A sprung hook inside a starter drawer keeps the door shut while the switch is ON, and this piece on the door's inner face is what it holds. Depths are from that face. The hook is 3 mm thick; its nose swings in parallel to the door, 8 mm long from throat to tip, with its holding edge 15 mm deep and its sloped back no nearer than 9.8 mm where the two cross. At least 5 mm of nose must pass the near face of the catch. The door must be able to lift 3 mm before it is held, so that the hook can already enter a door not quite on its seat. At OFF the hook swings back out. A pull on the door puts up to 260 N on the catch, straight away from the drawer. Allow 2 mm of sideways error. Indoors, painted with the door; 2,000 a year.

The hook needs a sill to pull on and a hole to enter, and a small angle with a window gives both. It is 2 mm S235 steel, 26 mm wide, laser cut and bent once, with an 18 mm foot spot-welded under the door.

The window starts 18 mm deep, 3 mm below the hook's edge, which is the lift asked for. It is 8 mm wide, so the 3 mm hook has 2.5 mm on each side, and 10 mm high, which clears the sloped back by nearly 2 mm.

Below the window a bar 3 mm deep carries the pull over the 8 mm opening. Even taken as freely supported, it sees 260 × 8 / 4 / 3 ≈ 173 MPa, under the steel's 235 MPa yield. The window's corners are rounded to 1 mm. The catch is painted together with the door, after welding.

The model, in FreeCAD:

```python
"""Door catch. An angle under the door; at ON the door hook's nose stands in its window."""

import math

import FreeCAD as App
import Part
from FreeCAD import Vector

T = 1.5  # thickness
HEAVY_T, HEAVY_R = 2, 2  # the catch's thickness, inside bend radius
PAN_Z = 50
WALL_H = 177
RAIL_Z = PAN_Z + WALL_H
DOOR_H = 13
DOOR_AT = Vector(0, -11, RAIL_Z + DOOR_H)  # square on the frame, as the cabinet's hinges hold it
PLATFORM_H = 80
BREAKER = (152, 105, 86)
BREAKER_TOP = PAN_Z + PLATFORM_H + BREAKER[2]
CLAW_Z = BREAKER_TOP - 22
CLAW_NOSE = 29.5
CATCH_W, CATCH_FOOT, CATCH_BAR, CATCH_WINDOW, CATCH_GAP = 26, 18, 3, (8, 10), 3  # the gap is the door's lift before the hook holds it
CATCH_Z = DOOR_AT.z - T

h, sill = HEAVY_T / 2, CLAW_Z + CLAW_NOSE - CATCH_GAP - CATCH_Z
bend = HEAVY_R + HEAVY_T  # outside bend radius
bottom = sill - CATCH_BAR

# Bent sheet, drawn from the side
y = -CATCH_W / 2
outer_mid = -bend + bend * math.sqrt(0.5)
inner_mid = -bend + HEAVY_R * math.sqrt(0.5)
p1 = Vector(-CATCH_FOOT, y, 0)
p2 = Vector(-bend, y, 0)
p3 = Vector(0, y, -bend)
p4 = Vector(0, y, bottom)
p5 = Vector(-HEAVY_T, y, bottom)
p6 = Vector(-HEAVY_T, y, -bend)
p7 = Vector(-bend, y, -HEAVY_T)
p8 = Vector(-CATCH_FOOT, y, -HEAVY_T)
profile = Part.Wire([
    Part.LineSegment(p1, p2).toShape(),
    Part.Arc(p2, Vector(outer_mid, y, outer_mid), p3).toShape(),
    Part.LineSegment(p3, p4).toShape(),
    Part.LineSegment(p4, p5).toShape(),
    Part.LineSegment(p5, p6).toShape(),
    Part.Arc(p6, Vector(inner_mid, y, inner_mid), p7).toShape(),
    Part.LineSegment(p7, p8).toShape(),
    Part.LineSegment(p8, p1).toShape(),
])
catch = Part.Face(profile).extrude(Vector(0, CATCH_W, 0))

# Window for the hook's nose
window = Part.makeBox(HEAVY_T, *CATCH_WINDOW, Vector(-HEAVY_T, -CATCH_WINDOW[0] / 2, sill))
corners = [e for e in window.Edges if abs(e.tangentAt(e.FirstParameter).x) > 0.9]
window = window.makeFillet(h, corners)

result = catch.cut(window)
Part.show(result)
```
